- Keeps a plastic petrol tank off an aluminium side frame and damps it. Two pads stand behind each tank, and two straps pull the tank against them.
- Datum: the frame's outer face, at the height of the tank's middle.
- The frame has an upright bar there, 12 mm wide, centred on the pad. A level bar, also 12 mm wide, crosses it 18 mm lower. Most of the rest is open window.
- The tank has an upright groove facing the pad, 20.2 mm wide at its floor and 3 mm deep. Strapped up, the groove's floor lies 11.5 mm from the frame.
- A full tank weighs about 4 kg. Expect 1 g sideways and steady vibration at 20 Hz.
- Petrol may drip on it.
- 120 a year.

Petrol settles the material: nitrile rubber resists it. A plain block cut from 12 mm sheet is enough, with no mould.

The thickness follows from the gap. At 12 mm the pad is squeezed by 0.5 mm when the tank is strapped up, about 4 %, so it stays loaded while the frame shakes.

It is 20 mm wide and stands 3 mm deep in the tank's groove with 0.1 mm free on each side, so it also stops the tank from creeping fore and aft.

The frame offers only narrow bars to glue to. I make the pad 50 mm long and set it upright, so it follows the upright bar and covers the crossing below. Sideways at 1 g a full tank puts about 20 N on each pad, which is little for that area. The corners are rounded to 3 mm.

CAD program (OpenSCAD, mm):

```openscad
// Tank pad.

$fn = 96;

PAD_T = 12;
STRAP_W = 20;
PAD_L = 50;
CORNER_R = 3;

// A block centred in x and y, standing on z = 0, with its upright edges rounded.
module brick(x, y, z, radius) {
    linear_extrude(z)
        offset(r = radius)
            square([x - 2 * radius, y - 2 * radius], center = true);
}

brick(STRAP_W, PAD_L, PAD_T, CORNER_R);
```
